Two of these form the mast of a home climbing machine, and a pedal carriage rolls up and down each; we need 60,000 a year. Heights are from the axis of a 44 mm cross tube that the foot stands on: a 14 mm bar passes through sideways at 47, two 4.8 mm cover screws pass fore and aft at 973 and 1,101, and a 25.4 mm tube lies across the back at 1,192. The carriage's rollers run on both sides between 85 and 545, with 20.4 mm between their running faces and 30.6 mm between their flanges. When a handle is pulled, the carriage pushes up to 860 N fore and aft at 522, while the frame holds the rail at 0 and 1,110. Rooms are dry, but sweat drips on it.

The rollers set the outside: 30 mm deep and 20 mm wide leaves 0.2 to 0.3 mm of play a side. That is a stock rectangular tube, so I only saw, cope and drill it.

The push gives 860 N x 522 x 588 / 1,110 = 238 Nm. With a 2 mm wall the section has about 1,340 mm³, so it sees 178 MPa. S355 steel yields at 355.

The foot is coped to 44 mm and sits on the cross tube as a saddle for welding. The top ends at 1,200, just past the axis of the tube across the back, so that tube has a wall to be welded to. The bar's hole is 14.4 mm, which leaves room for the powder coat. It goes through the side walls at mid depth, where fore-and-aft bending is least. The screw holes are 5.3 mm, through front and back.

CAD program (FreeCAD, mm):

```python
"""Rail."""

import FreeCAD as App
import Part
from FreeCAD import Vector

SIDES = (-1, 1)
SCREW_HOLE = 5.3
RAIL = (30, 20, 2)
SLEEVE = (44, 2.6)
RAIL_FOOT = 17
RAIL_TOP = 1200
CROSS_W = 47
CROSS_HOLE = 14.4
PULLEY_W = 1037
GUARD_SCREW = 64
COVER_SCREWS = [PULLEY_W + s * GUARD_SCREW for s in SIDES]  # the same screws hold the rope pulley's guard behind the mast


def rounded_bar(depth, width, start, end, radius):
    bar = Part.makeBox(depth, width, end - start, Vector(-depth / 2, -width / 2, start))
    upright = [e for e in bar.Edges if e.BoundBox.ZLength > (end - start) / 2]
    return bar.makeFillet(radius, upright)


def box_tube(section, start, end):
    depth, width, wall = section
    outer = rounded_bar(depth, width, start, end, wall + 1)
    inner = rounded_bar(depth - 2 * wall, width - 2 * wall, start, end, 1)
    return outer.cut(inner)


tube = box_tube(RAIL, RAIL_FOOT, RAIL_TOP)
along_x = [(w, SCREW_HOLE) for w in COVER_SCREWS]
along_y = [(0, SLEEVE[0]), (CROSS_W, CROSS_HOLE)]

piece = tube
for holes, axis in ((along_x, Vector(1, 0, 0)), (along_y, Vector(0, 1, 0))):
    for z, d in holes:
        piece = piece.cut(Part.makeCylinder(d / 2, 60, Vector(0, 0, z) - axis * 30, axis))

result = piece
Part.show(result)
```
